- Closes the underside of a small drone's hollow arm and gives the drone one of its four feet.
- Datum: hinge axis x = y = 0, arm along +x, ground z = 0.
- Arm opening, lower edge at z 5.4: 6.1 mm radius round the hinge; y -6.1 to 0.5 along the arm; 7.7 mm radius round the rotor axis at x 36.5; 5.2 mm blends.
- The motor cup's skirt (outer radius 8.9) reaches down to z 3.8, with a gap from 153° to 242° about the rotor axis, where the channel enters.
- Arm bosses at (5.4, -2.1) and (24.5, -2.1): 3.2 mm across, ending at z 7.8, with 1.1 mm blind holes.
- A 4.3 mm post on the hinge axis and three ribs under the cup end at z 6.5.
- Three 0.7 mm leads run above z 7.
- The motor draws cooling air up through the cup.
- Landing: 8 N upward on the hinge axis.
- 60,000 a year.

The cover has to stand on the ground, close the channel and let air through. It is injection moulded in PC-ABS as a 1.1 mm plate with 0.1 mm play to the arm's walls.

The foot lies on the hinge axis, so its 8 N goes straight into the arm's post. It tapers by 9° a side from 4.6 mm and is hollow, which keeps its wall near the plate's thickness; the stress is highest at the tip, about 2 MPa.

Under the motor the plate drops into a dish with its floor at z 3.8, level with the skirt. Three slots of 8 x 1.2 mm pass 28 mm² of air. A tongue fills the gap in the skirt.

Two 1.4 x 4 mm thread-forming screws sit in 3 mm wells, deep enough to hide their heads. The hinge end is cut flat, 0.5 mm from the arm's wall, so the stub of the mould's gate does not touch it.

CAD program (FreeCAD, mm):

```python
"""Arm cover CCW."""

import math

import FreeCAD as App
import Part
from FreeCAD import Vector

DRAFT = 0.7
CENTRE = [(0, 0)]
ARM = 36.5  # hinge axis to rotor axis
SHOULDER_R = 7.3
SMALL_CLEAR = 1.6
VENT_W = 1.2
ARM_W = 9
ARM_WALL = 1.2
ARM_LOW = 5.4
CUP_R = 8.9
CUP_LOW = 3.8
CUP_EDGE = 0.7
CUP = [(ARM, 0)]
SKIRT_GAP = (-27, 62)  # degrees about the cup from -x, where the channel enters it
ARM_BLEND = 4
FOOT_D, FOOT_LEAN = 4.6, 9
COVER_T, COVER_PLAY, COVER_SEAT = 1.1, 0.1, 7.8
COVER_SCREWS = [(5.4, -2.1), (24.5, -2.1)]  # one beside the foot, one beside the cup
COVER_WELL_D = 3
COVER_GATE_ROOM = 0.5  # between the arm's wall and a flat on the cover's end, for the gate's stub
DISH_VENTS, DISH_VENT_L = [(ARM, 2.6 * k) for k in (-1, 0, 1)], 8  # the bell draws its cooling air through these and the cup's floor


def discs(d, places, z0, z1, draft=DRAFT):
    """Solids from z0 to z1 that narrow toward z1."""
    r0 = d / 2
    r1 = r0 - abs(z1 - z0) * math.tan(math.radians(draft))
    if z1 < z0:
        z0, z1, r0, r1 = z1, z0, r1, r0
    if draft:
        return [Part.makeCone(r0, r1, z1 - z0, Vector(x, y, z0)) for x, y in places]
    return [Part.makeCylinder(r0, z1 - z0, Vector(x, y, z0)) for x, y in places]


def oblongs(w, l, places, r, z0, z1):
    solids = []
    for x, y in places:
        box = Part.makeBox(w, l, z1 - z0, Vector(x - w / 2, y - l / 2, z0))
        upright = [e for e in box.Edges if e.BoundBox.ZLength > (z1 - z0) / 2]
        solids.append(box.makeFillet(r, upright))
    return solids


def round_bottom(solid, r):
    bottom = min(solid.Faces, key=lambda f: f.CenterOfMass.z)
    return solid.makeFillet(r, bottom.Edges)


def line(p, q):
    return Part.LineSegment(p, q).toShape()


def arc(centre, p, q):
    """The shorter arc from p to q."""
    middle = (p - centre) + (q - centre)
    middle.normalize()
    return Part.Arc(p, centre + middle * (p - centre).Length, q).toShape()


def arm_plan(inset, end):
    """The arm's outline, moved inward by inset and cut flat at x = end."""
    shoulder, cup, blend = SHOULDER_R - inset, CUP_R - inset, ARM_BLEND + inset
    low, high = -shoulder, ARM_W - SHOULDER_R - inset
    origin, hub = Vector(0, 0, 0), Vector(ARM, 0, 0)

    # centres of the blends
    y = high + blend
    a = Vector(math.sqrt((shoulder + blend) ** 2 - y ** 2), y, 0)
    b = Vector(ARM - math.sqrt((cup + blend) ** 2 - y ** 2), y, 0)
    y = low - blend
    c = Vector(ARM - math.sqrt((cup + blend) ** 2 - y ** 2), y, 0)

    # where the blends meet the shoulder and the cup
    a_round = a * (shoulder / (shoulder + blend))
    b_round = hub + (b - hub) * (cup / (cup + blend))
    c_round = hub + (c - hub) * (cup / (cup + blend))

    a_flat, b_flat, c_flat = Vector(a.x, high, 0), Vector(b.x, high, 0), Vector(c.x, low, 0)
    start = Vector(0, low, 0)
    half = math.sqrt(shoulder ** 2 - end ** 2)
    end_high, end_low = Vector(end, half, 0), Vector(end, -half, 0)

    return Part.Face(Part.Wire([
        line(start, c_flat),
        arc(c, c_flat, c_round),
        Part.Arc(c_round, Vector(ARM + cup, 0, 0), b_round).toShape(),
        arc(b, b_round, b_flat),
        line(b_flat, a_flat),
        arc(a, a_flat, a_round),
        arc(origin, a_round, end_high),
        line(end_high, end_low),
        arc(origin, end_low, start),
    ]))


def make_arm_cover_ccw():
    """Closes the arm from below and carries the foot."""
    top, dish = ARM_LOW + COVER_T, 2 * (CUP_R - ARM_WALL - COVER_PLAY)

    # a tongue fills the gap in the cup's skirt
    tongue = round_bottom(discs(2 * CUP_R, CUP, ARM_LOW, CUP_LOW)[0], CUP_EDGE)
    start, end = SKIRT_GAP[0] + 1, SKIRT_GAP[1] - 1
    hub = Vector(ARM, 0, 0)
    sector = Part.makeCylinder(CUP_R + 1, top, hub, Vector(0, 0, 1), end - start)
    tongue = tongue.common(sector.rotated(hub, Vector(0, 0, 1), 180 + start))

    plan = arm_plan(ARM_WALL + COVER_PLAY, ARM_WALL + COVER_GATE_ROOM - SHOULDER_R)
    cover = plan.translated(Vector(0, 0, ARM_LOW)).extrude(Vector(0, 0, COVER_T))
    cover = cover.fuse(discs(dish, CUP, ARM_LOW, CUP_LOW, 0)).fuse(tongue).removeSplitter()
    cover = cover.cut(discs(dish - 2 * COVER_T, CUP, top, CUP_LOW + COVER_T, 2))

    foot = round_bottom(discs(FOOT_D, CENTRE, ARM_LOW, 0, FOOT_LEAN)[0], 0.4)
    cover = cover.fuse(foot).removeSplitter()
    cover = cover.cut(discs(FOOT_D - 2 * COVER_T - 0.1, CENTRE, top, COVER_T + 0.4, FOOT_LEAN - 1))

    cover = cover.fuse(discs(COVER_WELL_D + 1.9, COVER_SCREWS, top, COVER_SEAT)).removeSplitter()
    cover = cover.cut(discs(COVER_WELL_D, COVER_SCREWS, ARM_LOW, COVER_SEAT - COVER_T))
    cover = cover.cut(discs(SMALL_CLEAR, COVER_SCREWS, COVER_SEAT, ARM_LOW, 0))
    cover = cover.cut(oblongs(DISH_VENT_L, VENT_W, DISH_VENTS, 0.5, CUP_LOW, CUP_LOW + COVER_T))
    return cover.removeSplitter()


result = make_arm_cover_ccw()
Part.show(result)
```
